Cooling air for a vacuum pump is drawn in through the open end of a round fan hood, and this guard must let it through while keeping fingertips out under ISO 13857. The hood's rim is 206 mm across outside and 200 mm inside; three lugs 10 mm wide stand on a 106 mm radius, 120° apart, for 4.2 mm tapping screws. Behind the rim, blades 194 mm across turn at 1,430 rpm, 14.5 mm away, on a hub 84 mm wide whose screw head comes within 5.7 mm. The pump maker needs 1,200 a year for indoor use.

Slots 4 mm wide are the largest that ISO 13857 allows with only 2 mm to the moving part, so both blades and screw head are far enough away. Each slot is 19 mm long with 2 mm webs, which leaves 19 × 4 / (21 × 6) = 60% of the slotted field open.

The disc is 206 mm across, to match the rim. No slot comes nearer than 3 mm to its edge, and the middle, in front of the hub, stays closed for about 50 mm across, because no air is drawn there. Three round ears with 4.6 mm holes sit on the hood's lugs.

It is a flat blank of 1.5 mm DC01, cut by laser, so it needs no press tool. The outer edges are broken by 0.3 mm for the hand and for the powder coat, which would thin out on a sharp edge.

CAD program (CadQuery, mm):

```python
"""Grille. The edges of its outer face are broken."""

from math import cos, hypot, radians, sin
import cadquery as cq


def polar(r, angle, about=(0, 0)):
    return about[0] + r * cos(radians(angle)), about[1] + r * sin(radians(angle))


EDGE_BREAK = 0.3
HOOD_D = 206
HOOD_T = 3
HOOD_LUG = 10
HOOD_SCREWS, GRILLE_T, GRILLE_SLOT, GRILLE_WEB = [polar(106, a) for a in range(30, 360, 120)], 1.5, (19, 4), 2  # slots too narrow for a fingertip
FAN_HUB = 84

long, wide = GRILLE_SLOT
slots = [(i * (long + GRILLE_WEB), j * (wide + GRILLE_WEB)) for i in range(-4, 5) for j in range(-16, 17)]
slot = (
    cq.Workplane("XY", origin=(0, 0, GRILLE_T - EDGE_BREAK))
    .box(long + 2 * EDGE_BREAK, wide + 2 * EDGE_BREAK, 1, centered=(True, True, False))
    .faces("<Z").edges().chamfer(EDGE_BREAK)
    .union(
        cq.Workplane("XY", origin=(0, 0, -EDGE_BREAK))
        .box(long, wide, 1 + GRILLE_T, centered=(True, True, False))
    )
    .solids().val()
)

lug = (
    cq.Workplane("XY")
    .pushPoints([HOOD_SCREWS[1]])
    .circle(HOOD_LUG / 2 + 1)
    .extrude(GRILLE_T)
    .faces(">Z").edges().chamfer(EDGE_BREAK)
)
grille = (
    cq.Workplane("XY")
    .circle(HOOD_D / 2)
    .extrude(GRILLE_T)
    .faces(">Z").edges().chamfer(EDGE_BREAK)
    .rotate((0, 0, 0), (0, 0, 1), 30)
)
for angle in (0, 120, 240):
    grille = grille.union(lug.rotate((0, 0, 0), (0, 0, 1), angle))

screw_holes = cq.Workplane("XY").pushPoints(HOOD_SCREWS).circle(2.3).extrude(GRILLE_T)
openings = (
    cq.Workplane("XY")
    .pushPoints([(u, v) for u, v in slots if FAN_HUB / 3 < hypot(u, v) and hypot(abs(u) + long / 2, abs(v) + wide / 2) < HOOD_D / 2 - HOOD_T])
    .eachpoint(lambda loc: slot.moved(loc))
)

result = grille.cut(screw_holes).cut(openings)
```
